- Holds one hinge of a drone's hopper lid. Two per machine, 400 a year; no tooling money is set aside.
- Datum: the hinge axis, level and across the machine, on an M4 screw.
- The hopper's flat front wall is 8 behind the axis. It has two 4.5 holes, 36 apart and 38 below the axis.
- The lid's knuckle is 51.4 wide and turns between this part's cheeks through 212°.
- Someone leaning on the open lid may pull with 50 N.
- Sun, rain, fertiliser dust.

With no tooling money, printing in PA12 powder fits: it is tough, and the fork shape needs no draft or supports.

The claw is 74 wide. Two cheeks, 11 thick, stand 52 apart and leave 0.3 on each side of the knuckle. The gap runs 22 below the axis, so the knuckle can swing right over. A 4.2 hole carries the hinge screw through both cheeks.

Below the gap the cheeks join in a foot 5 thick, flat on the hopper wall, with two 4.5 holes. A 50 N pull acts 38 from the screws. That gives 1.9 N m on 271 mm³ between the holes, or 7 MPa, which is low for PA12. The cheeks taper into the foot, and the upper corners are rounded by 5 because hands and bags pass here.

CAD program (build123d, mm):

```python
"""Lid claw. Origin on the hinge pin."""

from build123d import *

CLEAR = {3: 3.4, 4: 4.5, 5: 5.5, 6: 6.6}
HOPPER_FRONT = -113
LID_PIN_Y = -121
LID_PIN_Z = 958
CLAW_W = 74
CLAW_GAP = 52
CLAW_SCREW_Z = 920
CLAW_SCREWS = (-18, 18)
X = Vector(1, 0, 0)
Y = Vector(0, 1, 0)
FROM_FACE = (Align.CENTER, Align.CENTER, Align.MIN)
CUT = Mode.SUBTRACT


def facing(at, way):
    return Location(Plane(Vector(at), z_dir=way))


def boss(d, at, way, length, mode=Mode.ADD):
    with Locations(*[facing(p, way) for p in (at if isinstance(at, list) else [at])]):
        Cylinder(d / 2, length, align=FROM_FACE, mode=mode)


def hole(d, at, way, depth):
    boss(d, at, way, depth, CUT)


def block(x0, x1, y0, y1, z0, z1, r=0, mode=Mode.ADD):
    with BuildSketch(Plane.XY.offset(z0)) as plan:
        with Locations(((x0 + x1) / 2, (y0 + y1) / 2)):
            RectangleRounded(abs(x1 - x0), abs(y1 - y0), r) if r else Rectangle(abs(x1 - x0), abs(y1 - y0))
    extrude(plan.sketch, z1 - z0, mode=mode)


def outline(corners, plane=Plane.XY, r=0):
    """A closed sketch through corners; a third number rounds that corner."""
    with BuildSketch(plane) as drawn:
        with BuildLine():
            Polyline(*[c[:2] for c in corners], close=True)
        make_face()
        for c in corners:
            if radius := c[2] if len(c) > 2 else r:
                fillet(drawn.vertices().sort_by_distance((*c[:2], 0))[0], radius)
    return drawn.sketch


wall, foot = HOPPER_FRONT - LID_PIN_Y, CLAW_SCREW_Z - LID_PIN_Z
with BuildPart() as claw:
    extrude(outline([(wall, foot - 7), (wall, 6, 5), (-6, 6, 5), (-6, -12, 5), (wall - 5, foot + 7), (wall - 5, foot - 7, 2)], Plane.YZ), CLAW_W / 2, both=True)
    block(-CLAW_GAP / 2, CLAW_GAP / 2, -20, 20, -22, 20, mode=CUT)
    hole(4.2, (-CLAW_W / 2, 0, 0), X, CLAW_W)
    hole(CLEAR[4], [(t, wall, foot) for t in CLAW_SCREWS], -Y, 6)

result = claw.part
```
